This is one half of the hollow forearm that carries a palletizing wrist; its mirror image is joined to it along the mid-plane. Measured from the wrist pivot's axis, a 66 mm hub tube, 98 mm long, passes through both halves, and a 10 mm end plate, 140 mm square and centred 18.5 mm above the axis, closes the far end at 640 mm. A separate curved strip, 82 mm wide, closes the front between the halves, back to 33 mm behind the axis. The wrist's cheeks stand 104 mm apart. Its floor lies 50 mm below the axis and its motor 52 mm ahead, and the forearm swings past both through 86°. The pair carries 1,030 N across its tip, half of it on this piece. Indoors, 60 a year.

Two folded channels welded edge to edge make a closed box, stiff in twist, from flat sheet and without a press tool. I use 4 mm S235, which welds easily. Each channel is 45 mm deep, so the pair is 90 mm wide and leaves 7 mm to each cheek.

The nose has a 48 mm radius about the hub, which clears the wrist's floor by 2 mm and the motor by 4 mm at every angle. From there the upper edge rises until the box is 133 mm high at the end plate, where bending is greatest: 515 N × 0.64 m = 330 N m for this half.

The folds have a 6 mm inside radius and start 34 mm behind the hub's axis. A 4 mm relief slot at each start separates the fold from the flat nose. The hub hole is 66.3 mm, for a welding gap of 0.15 mm all round. Two windows, 198 × 40 mm, lie near mid-height, where the web carries little bending stress.

The part in CadQuery (millimetres):

```python
"""Forearm far side. A tapered channel, outside down; two of them are welded edge to edge."""

from math import radians, sqrt, tan
import cadquery as cq

HUB_D = 66
FOREARM_L, FOREARM_W, NOSE_R, FOREARM_T, FOREARM_BEND, FOREARM_TAPER = 640, 90, 48, 4, 6, 3.5
NOSE_L, RELIEF, WELD_GAP = 34, 4, 0.3
SLOT_L, SLOT_H, SLOTS_X = 198, 40, (216, 506)
FOREARM_TOP = NOSE_R + (FOREARM_L - NOSE_L) * tan(radians(FOREARM_TAPER))
Z = cq.Vector(0, 0, 1)
FOLD = FOREARM_BEND + FOREARM_T
WEB_HALF = NOSE_R - FOLD
WEB_TOP = FOREARM_TOP - FOLD


def forearm_web():
    """The flat side of the forearm, between its two folds."""
    return (
        cq.Workplane("XY")
        .moveTo(0, -NOSE_R)
        .lineTo(NOSE_L - RELIEF, -NOSE_R)
        .lineTo(NOSE_L - RELIEF, -WEB_HALF)
        .lineTo(FOREARM_L, -WEB_HALF)
        .lineTo(FOREARM_L, WEB_TOP)
        .lineTo(NOSE_L, WEB_HALF)
        .lineTo(NOSE_L - RELIEF, WEB_HALF)
        .lineTo(NOSE_L - RELIEF, NOSE_R)
        .lineTo(0, NOSE_R)
        .threePointArc((-NOSE_R, 0), (0, -NOSE_R))
        .close()
        .pushPoints([(0, 0)])
        .circle((HUB_D + WELD_GAP) / 2)
        .pushPoints([(x, 0) for x in SLOTS_X])
        .slot2D(SLOT_L, SLOT_H)
        .extrude(FOREARM_T)
        .pushPoints([(NOSE_L - RELIEF / 2, side * WEB_HALF) for side in (-1, 1)])
        .slot2D(2 * RELIEF, RELIEF, 90)
        .cutBlind(FOREARM_T)
    )


FOLD_LINES = [((FOREARM_L, -WEB_HALF), (NOSE_L, -WEB_HALF)), ((NOSE_L, WEB_HALF), (FOREARM_L, WEB_TOP))]

side = forearm_web()
for start, end in FOLD_LINES:
    along = cq.Vector(*end, 0) - cq.Vector(*start, 0)
    outer, inner = FOLD / sqrt(2), FOREARM_BEND / sqrt(2)
    flange = (
        cq.Workplane(cq.Plane(origin=(*start, 0), xDir=Z.cross(along), normal=along))
        .moveTo(0, 0)
        .threePointArc((outer, FOLD - outer), (FOLD, FOLD))
        .lineTo(FOLD, FOREARM_W / 2)
        .lineTo(FOREARM_BEND, FOREARM_W / 2)
        .lineTo(FOREARM_BEND, FOLD)
        .threePointArc((inner, FOLD - inner), (0, FOREARM_T))
        .close()
        .extrude(along.Length)
    )
    side = side.union(flange)

result = side
```
